The upright of a steered wheel fork carries a hydraulic wheel motor and joins a level arm above. Four per machine, 240 a year.

- Datum: the wheel's axis, in the face on which the motor is bolted.
- Motor: 133 mm square flange, 107.9 mm pilot, four M12 bolts on a 104.4 mm square. A nose 105 mm across passes through toward the wheel.
- The tyre's side is 47 mm from the motor's face, its middle 155 mm, and its radius 228.5 mm.
- The arm is a steel channel 160 mm wide and 40 mm deep, 8 mm thick, open downward. Its top is 286.5 mm above the axis, and its end meets this piece at a right-angled corner.
- Nothing may hang lower than 85 mm below the axis.
- Loads at the tyre's middle on the ground: 2.4 kN upward and 1.44 kN sideways, along the axle.
- Mud, grout and washing.

The arm above is a channel, so a channel of the same section, cut at 45°, gives a corner where webs and flanges all meet for welding. Rolled channels 160 mm wide have flanges over 60 mm deep, which would run into the tyre, so I weld this one, 160 × 40 × 8 mm, from 8 mm S355 plate: a web 160 mm wide, and on its edges two strips 32 mm wide, bevelled, welded from outside and ground flush. I saw it 359 mm long on its back, with the flanges toward the wheel. They end 7 mm from the tyre.

The inner corner, 246.5 mm above the axis, is the worst place. There 2.4 kN × 0.145 m and 1.44 kN × 0.475 m add up to about 1,030 N m. The section modulus at the flange tips is 6,500 mm³, so the stress is about 158 MPa, under half of yield.

After sawing, the web is milled: a 108 mm seat centres the motor's pilot and lets the nose through, and four 13.5 mm holes take the bolts. The foot ends 72.5 mm below the axis, 6 mm under the motor's flange, so the whole flange is backed.

The model, in FreeCAD:

```python
"""Fork leg. The wheel motor's face lies at the origin."""

import FreeCAD as App
import Part
from FreeCAD import Vector

TYRE_D = 457
HUB_Z = TYRE_D / 2
MOTOR_HOLES = 104.4
MOTOR_SEAT = 108
FORK_W = 160
FORK_H = 40
FORK_T = 8
FORK_TOP = 515
FORK_FOOT = 156
PX = Vector(1, 0, 0)
PY = Vector(0, 1, 0)


def grid(wide, long):
    return [(x * wide / 2, y * long / 2) for x in (-1, 1) for y in (-1, 1)]


def channel(z):
    """The fork's section, its back at y = 0 and its flanges toward -y."""
    x = FORK_W / 2
    points = [(-x, 0), (-x, -FORK_H), (FORK_T - x, -FORK_H), (FORK_T - x, -FORK_T), (x - FORK_T, -FORK_T), (x - FORK_T, -FORK_H), (x, -FORK_H), (x, 0)]
    return Part.Face(Part.makePolygon([Vector(px, py, z) for px, py in points + points[:1]]))


leg = channel(FORK_FOOT - HUB_Z).extrude(Vector(0, 0, FORK_TOP - FORK_FOOT))

# The top slopes at 45 degrees, down toward the flanges' edges
top = FORK_TOP - HUB_Z
x = -FORK_W / 2 - 1
low = -FORK_H - 1
slope = Part.Face(Part.makePolygon([
    Vector(x, 1, top + 1),
    Vector(x, low, top + low),
    Vector(x, low, top + 1),
    Vector(x, 1, top + 1),
])).extrude(PX * (FORK_W + 2))

holes = [Part.makeCylinder(MOTOR_SEAT / 2, FORK_H + 2, Vector(0, low, 0), PY)]
for hx, hz in grid(MOTOR_HOLES, MOTOR_HOLES):
    holes.append(Part.makeCylinder(6.75, FORK_H + 2, Vector(hx, low, hz), PY))

leg = leg.cut(slope).cut(Part.makeCompound(holes))

result = leg.removeSplitter()
Part.show(result)
```
